A linear actuator needs a screw that turns at 55 rpm and moves a bronze nut, Tr16 × 4 right hand, with 6 kN either way. Measured forward from the driving wheel's middle, the nut's 38 mm of thread starts at 52.5 mm and travels 170 mm, plus 5 mm at each end. The wheel's hub has a 12 mm bore, is 30 mm long and takes a 4 × 4 × 28 mm key. Against each end of it stands a bearing of 12 mm bore and 10 mm width, and in front of the forward one a 4 mm spacer. An M12 × 1 lock nut, 8 mm wide, clamps all this from behind. The front end carries a plastic guide, 10 mm in bore and length, held by an 8 mm E-clip, inside a 22 mm bore. A stall brings 15 kN and 23 N m. 1,500 are made yearly.

Strength and a smooth thread matter more here than hardness, since the nut is bronze. C45 is turned, threaded in light passes with the far end on a centre, and polished.

The shaft is 12 mm across at the back, so spacer, bearings, wheel and lock nut slide on from one end against a shoulder at 29 mm. The keyway is 2.5 mm deep.

Between shoulder and thread a relief of 11.3 mm, just under the 11.5 mm root, gives the tool its start. It is the weakest section under thrust and torque together: 15 kN makes 150 MPa and 23 N m makes 81 MPa of shear, about 205 MPa combined.

The thread ends at 267.5 mm, 2 mm past the nut's furthest reach. In a stall there, about 203 mm of screw is in compression and would buckle at about 28 kN with pinned ends. A 10 mm tip carries guide, clip groove and centre hole.

The model, in build123d:

```python
"""Lead screw."""

from math import radians, tan
from build123d import *

STROKE = 170
OVERTRAVEL = 5  # from a switch's trip point to the hard stop
LEAD_IN = 0.5
THRUST = (12, 32, 10, 18.4)  # 7201 B, a pair face to face
THRUST_X = 25  # outer faces of the pair
SHAFT_NUT = (12, 22, 8)  # ZM12, M12 x 1
BARREL_FRONT = -47.5
SOCKET_L = 16
TR_D, TR_LEAD, TR_ANGLE = 16, 4, 30
TR_PD = 14
TR_ROOT = 11.5
TR_PLAY = 0.2
SCREW_TAIL = THRUST_X + SHAFT_NUT[2]
SCREW_SHOULDER, SCREW_LAND, SCREW_THREAD = -29, -35, -43
SCREW_RELIEF_D = 11.3
WHEEL_KEY = (4, 4, 28)
KEY_DEPTH = 2.5
NUT_X, NUT_L = BARREL_FRONT + SOCKET_L - OVERTRAVEL, 54  # rear face with the rod in; the socket's floor stops it
SCREW_TIP = NUT_X - NUT_L - STROKE - OVERTRAVEL - 2
TIP_D, TIP_L = 10, 14
CENTRE_HOLE = (4.25, 2)  # DIN 332 A, 60 degrees
TIP_GUIDE_L = 10
CLIP = (8, 16, 1)  # DIN 6799: groove, outside, thickness
CLIP_AT, CLIP_GROOVE_W = TIP_GUIDE_L + 0.3, 1.05
CUT = Mode.SUBTRACT


def outline(corners):
    """The points of a turned half section, from corners (diameter, z) or (diameter, z, chamfer)."""
    spots = [Vector(c[0] / 2, c[1]) for c in corners]
    points = []
    for k, corner in enumerate(corners):
        if len(corner) == 2:
            points.append(spots[k])
        else:
            points += [spots[k] + (other - spots[k]).normalized() * corner[2] for other in (spots[k - 1], spots[(k + 1) % len(spots)])]
    return [(p.X, p.Y) for p in points]


def half_section(corners, plane=Plane.XZ):
    with BuildSketch(plane) as section:
        with BuildLine():
            Polyline(outline(corners), close=True)
        make_face()
    return section.sketch


def groove_width(at_pitch, depth, flank):
    return at_pitch - 2 * depth * tan(radians(flank))


def thread_groove(pitch_d, floor_d, open_d, width, flank, lead, start, end):
    """The turns of a right-hand groove from start to end along z; it crosses +x at every whole lead."""
    edges = [(d, groove_width(width, side * abs(d - pitch_d) / 2, flank) / 2) for d, side in ((floor_d, 1), (open_d, -1))]
    section = half_section([(d, w) for d, w in edges] + [(d, -w) for d, w in edges[::-1]])
    with BuildPart() as turn:
        sweep(section, Edge.make_helix(lead, lead, pitch_d / 2), is_frenet=True)
    span = Solid.make_box(4 * pitch_d, 4 * pitch_d, end - start, Plane((-2 * pitch_d, -2 * pitch_d, start)))
    places = [k * lead for k in range(int(start // lead) - 1, int(end // lead) + 2)]
    turns = [Pos(0, 0, z) * turn.part if start + lead < z < end - 2 * lead else (Pos(0, 0, z) * turn.part) & span for z in places]
    return [solid for t in turns if t for solid in t.solids()]


def screw_section():
    journal, tail, tip, clip = THRUST[0], -SCREW_TAIL, -SCREW_TIP, CLIP_AT - SCREW_TIP
    cone = tip + TIP_L - (CENTRE_HOLE[0] - CENTRE_HOLE[1]) / 2 / tan(radians(30))
    return [(0, tail), (journal, tail, 0.7), (journal, -THRUST_X - 0.5), (journal - 1.4, -THRUST_X - 0.5), (journal - 1.4, 1.5 - THRUST_X), (journal, 1.5 - THRUST_X),
            (journal, -SCREW_SHOULDER), (TR_D, -SCREW_SHOULDER, 0.3), (TR_D, -SCREW_LAND), (SCREW_RELIEF_D, -SCREW_LAND), (SCREW_RELIEF_D, -SCREW_THREAD),
            (TR_D, -SCREW_THREAD), (TR_D, tip, 1.5), (TIP_D, tip), (TIP_D, clip), (CLIP[0], clip), (CLIP[0], clip + CLIP_GROOVE_W), (TIP_D, clip + CLIP_GROOVE_W), (TIP_D, tip + TIP_L, LEAD_IN),
            (CENTRE_HOLE[0], tip + TIP_L), (CENTRE_HOLE[1], cone), (CENTRE_HOLE[1], cone - CENTRE_HOLE[1]), (0, cone - CENTRE_HOLE[1] * (1 + tan(radians(20)) / 2))]


with BuildPart() as screw:
    revolve(half_section(screw_section()), Axis.Z)
    add(thread_groove(TR_PD, TR_ROOT, TR_D + 0.4, (TR_LEAD + TR_PLAY) / 2, TR_ANGLE / 2, TR_LEAD, -SCREW_THREAD - 1.5, -SCREW_TIP + 0.5), mode=CUT)
    with BuildSketch(Plane.YZ.offset(THRUST[0] / 2 - KEY_DEPTH)):
        SlotOverall(WHEEL_KEY[2] + 0.1, WHEEL_KEY[0], rotation=90)
    extrude(amount=KEY_DEPTH, mode=CUT)

result = screw.part
```
